The right half of a double door closes a substation's low-voltage room. The doorway is 1,680 mm wide and 2,010 mm high; heights count from the sill, x from the doorway's middle. The leaf stands on a 3 mm washer and turns outward by 95 degrees on 10 mm pivots at x = 823 mm, 13 mm behind its outer face. A lock body of 69.5 x 169.5 mm enters at x = 108 mm, height 1,000 mm. Outside, three level boards, 95 mm high and centred at heights of 88, 226 and 364 mm, hide the room's air inlet, a louvre of 520 x 330 mm at x = 420, height 226 mm. The air passes behind these boards, which are hollowed to leave 11.5 mm in front of the leaf. Screws of 3.5 mm hold all boards from inside: x = 146, 283, 420, 557 and 694 at heights 497 and 1,956; 160.5 at 800 and 1,192; 112.5 at 113, 251 and 389; 727.5 at 63, 201 and 339. Outdoors; 200 a year.

I fold the leaf as a tray from 2 mm DX51D, laser-cut. The zinc protects the faces that the boards cover.

It is 834.5 x 2,003 mm and 32 mm deep, which leaves 4 mm at the jamb and 4 mm under the lintel. The hinge edge decides the bend: with 2 mm inside, the outer corner has a radius of 4 mm and swings at √2 × 9 + 4 = 16.7 mm from the pivot. The jamb is 17 mm away, so it passes, but only just. The pivot holes in the top and bottom edges are 10.5 mm, drilled after folding.

Air enters by three slots of 508 x 60 mm. Each lies wholly behind a level board, which stops level rain but not steep rain: the lowest slot begins 10.5 mm under its board's top edge, and rain at 60 degrees falls 20 mm across the 11.5 mm gap. The louvre's blades have to stop that. The slots' pitch of 131 mm keeps all three within the louvre's height. The lock's window is 70 x 170 mm. The screw holes are 4.5 mm.

The model, in FreeCAD:

```python
"""LV right leaf. x counts from the doorway's middle, y inward from the leaf's outer face, and z from the ground, 160 mm under the sill."""

import FreeCAD as App
import Part
from FreeCAD import Vector
from math import sqrt


def row(count, pitch, middle=0):
    """Evenly spaced places about a middle."""
    return [middle + (k - (count - 1) / 2) * pitch for k in range(count)]


SCREW_HOLE = 4.5
SILL_Z, LINTEL_Z = 160, 2170
LV_DOORWAY = 1680
SKIN_T = 2
DOOR_SLOT = (508, 60)
DOOR_SLOT_PITCH = 131
LEAF_DEPTH = 32
LEAF_GAP = 4
MEETING_GAP = 3
THRUST_T = 3
LEAF_Z = (SILL_Z + THRUST_T, LINTEL_Z - LEAF_GAP)
PIVOT_IN = 13
PIVOT_HOLE = 10.5
LOCK_X = 108
LOCK_Z = 1160
LOCK_WELL = (70, 170)
SLAT_W = 95
SIDE_FIELD = (5, 137)
RAIL_Z = (615, 2158)
LOCK_GAP_Z = (1002, 1310)
LYING_Z, LYING_PITCH, LYING_PAST = 386, 138, 28
SLAT_SCREW_IN = 42
LYING_SCREW_OFF, LOCK_RAIL_OFF = 25, 14.5  # from a slat's middle line
Y, Z = Vector(0, 1, 0), Vector(0, 0, 1)


def bent_line(half, low, high, r):
    """Edges of a U in the XY plane, open towards +y, with corners of radius r."""
    k = r * (1 - sqrt(0.5))
    left = [Vector(-half, high, 0), Vector(-half, low + r, 0), Vector(-half + k, low + k, 0), Vector(-half + r, low, 0)]
    right = [Vector(-p.x, p.y, 0) for p in left]
    return [
        Part.LineSegment(left[0], left[1]).toShape(),
        Part.Arc(left[1], left[2], left[3]).toShape(),
        Part.LineSegment(left[3], right[3]).toShape(),
        Part.Arc(right[3], right[2], right[1]).toShape(),
        Part.LineSegment(right[1], right[0]).toShape(),
    ]


def folded(width, length, depth, t, r):
    """Sheet with two edges folded towards +y and the inside radius r, centred along z."""
    half = width / 2
    outer = bent_line(half, 0, depth, r + t)
    inner = bent_line(half - t, t, depth, r)
    left, right = [Part.makeLine(Vector(side * half, depth, 0), Vector(side * (half - t), depth, 0)) for side in (-1, 1)]
    section = Part.Face(Part.Wire(outer + [right] + inner[::-1] + [left]))
    return section.translated(Z * (-length / 2)).extrude(Z * length)


def holes(points, d, axis=Z, length=20):
    """Round holes along an axis, each centred on its point."""
    return [Part.makeCylinder(d / 2, length, Vector(*p) - axis * (length / 2), axis) for p in points]


def windows(points, width, height, r=3, length=20):
    """Openings with round corners, each centred on its point."""
    openings = []
    for p in points:
        corner = Vector(*p) - Vector(width / 2, length / 2, height / 2)
        box = Part.makeBox(width, length, height, corner)
        openings.append(box.makeFillet(r, [e for e in box.Edges if e.BoundBox.YLength > length / 2]))
    return openings


def tray(middle, width, height, depth, t):
    """A sheet with its four edges folded one way and its corners relieved; middle lies on its outer face."""
    relief = 2 * t
    sides = folded(width, height - 2 * relief, depth, t, t)
    ends = folded(height, width - 2 * relief, depth, t, t).rotated(Vector(0, 0, 0), Y, 90)
    return sides.fuse(ends).removeSplitter().translated(middle)


def field_width(field):
    return (field[0] - 1) * field[1] + SLAT_W


def slat_screws(field, x):
    """The screws of a field about x: one at each end of each slat."""
    xs = row(*field, x)
    reach = field_width(field) / 2 + LYING_PAST - SLAT_SCREW_IN
    spots = [(x + side * reach, 0, z - side * LYING_SCREW_OFF)
             for side in (-1, 1) for z in row(3, LYING_PITCH, LYING_Z)]
    spots += [(xs[0] + LOCK_RAIL_OFF, 0, z + side * SLAT_SCREW_IN) for side, z in zip((-1, 1), LOCK_GAP_Z)]
    return spots + [(slat_x, 0, z) for slat_x in xs for z in (RAIL_Z[0] + SLAT_SCREW_IN, RAIL_Z[1] - SLAT_SCREW_IN)]


near, far = MEETING_GAP / 2, LV_DOORWAY / 2 - LEAF_GAP
field_x = LV_DOORWAY / 4

leaf = tray(Vector((near + far) / 2, 0, sum(LEAF_Z) / 2), far - near, LEAF_Z[1] - LEAF_Z[0], LEAF_DEPTH, SKIN_T)

cuts = holes([(far - PIVOT_IN, PIVOT_IN, z) for z in LEAF_Z], PIVOT_HOLE)
cuts += holes(slat_screws(SIDE_FIELD, field_x), SCREW_HOLE, Y)
cuts += windows([(LOCK_X, 0, LOCK_Z)], *LOCK_WELL)
cuts += windows([(field_x, 0, z) for z in row(3, DOOR_SLOT_PITCH, LYING_Z)], *DOOR_SLOT)

result = leaf.cut(cuts)
Part.show(result)
```
